- Small plug-in board that switches four motors of a rover, at up to 0.55 A each.
- Datum: midway between its two sockets on the main board, x from one socket to the other.
- Sockets: 2 x 5 contacts at 2.54 mm pitch, centred at x ±20.5, y 0.
- The plug-in board's underside will be 11 mm above the main board.
- A capacitor 20 mm high stands on the main board, with its near side at y 16.2.
- The board needs its own capacitor, 6.3 mm across and 7 high, with pins 2.5 mm apart.
- Pupils will unplug it and may put it back turned round. It must still fit.
- Quantity: 500 a year.

Pupils may turn the board round, so its two pin headers are placed alike about the middle, at x ±20.5. It is a 1.6 mm FR4 board of 50 x 23.5 mm, etched and drilled, with 1 mm holes for the pins.

The outline isn't centred on the headers. It reaches 8.5 mm to one side and 15 mm to the other, where the capacitor has its two holes at y −10.7. The can hangs underneath: it uses 7 of the 11 mm below the board and adds no height above.

The longer side is the one that matters when the board is turned. It then reaches y 15 and still clears the tall capacitor on the main board by 1.2 mm.

The part in FreeCAD (millimetres):

```python
"""Bridge board. It carries an H-bridge for each motor, and plugs into the driver board."""

import FreeCAD as App
import Part
from FreeCAD import Vector

PCB_T = 1.6
PITCH = 2.54
PIN_HOLE = 1
BRIDGE_YS, BRIDGE_ROWS = (-15, 8.5), 5
BRIDGE_W, BRIDGE_HEADER_X = 50, 20.5
BRIDGE_CAN_AT = (0, -10.7)
BRIDGE_CAN_PITCH = 2.5
SIDES = (1, -1)


def pin_row(count):
    return [((k - (count - 1) / 2) * PITCH, 0) for k in range(count)]


def placed(places, points):
    """Where the pins of a part fall on its board."""
    return [place.multVec(Vector(*point, 0)) for place in places for point in points]


BRIDGE_HEADERS = [
    App.Placement(Vector(s * BRIDGE_HEADER_X, 0, 0), App.Rotation(Vector(0, 0, 1), 90 - 90 * s))
    for s in SIDES
]
BRIDGE_PINS = [(s * PITCH / 2, y) for y, _ in pin_row(BRIDGE_ROWS) for s in (-1, 1)]
BRIDGE_CAN_PINS = [(s * BRIDGE_CAN_PITCH / 2, 0) for s in (-1, 1)]

board = Part.makeBox(BRIDGE_W, BRIDGE_YS[1] - BRIDGE_YS[0], PCB_T, Vector(-BRIDGE_W / 2, BRIDGE_YS[0], 0))
board = board.makeFillet(1, [e for e in board.Edges if e.BoundBox.ZLength > PCB_T / 2])

can = App.Placement(Vector(*BRIDGE_CAN_AT, 0), App.Rotation())
pins = placed(BRIDGE_HEADERS, BRIDGE_PINS) + placed([can], BRIDGE_CAN_PINS)
board = board.cut([Part.makeCylinder(PIN_HOLE / 2, PCB_T + 2, pin - Vector(0, 0, 1)) for pin in pins])

result = board
Part.show(result)
```
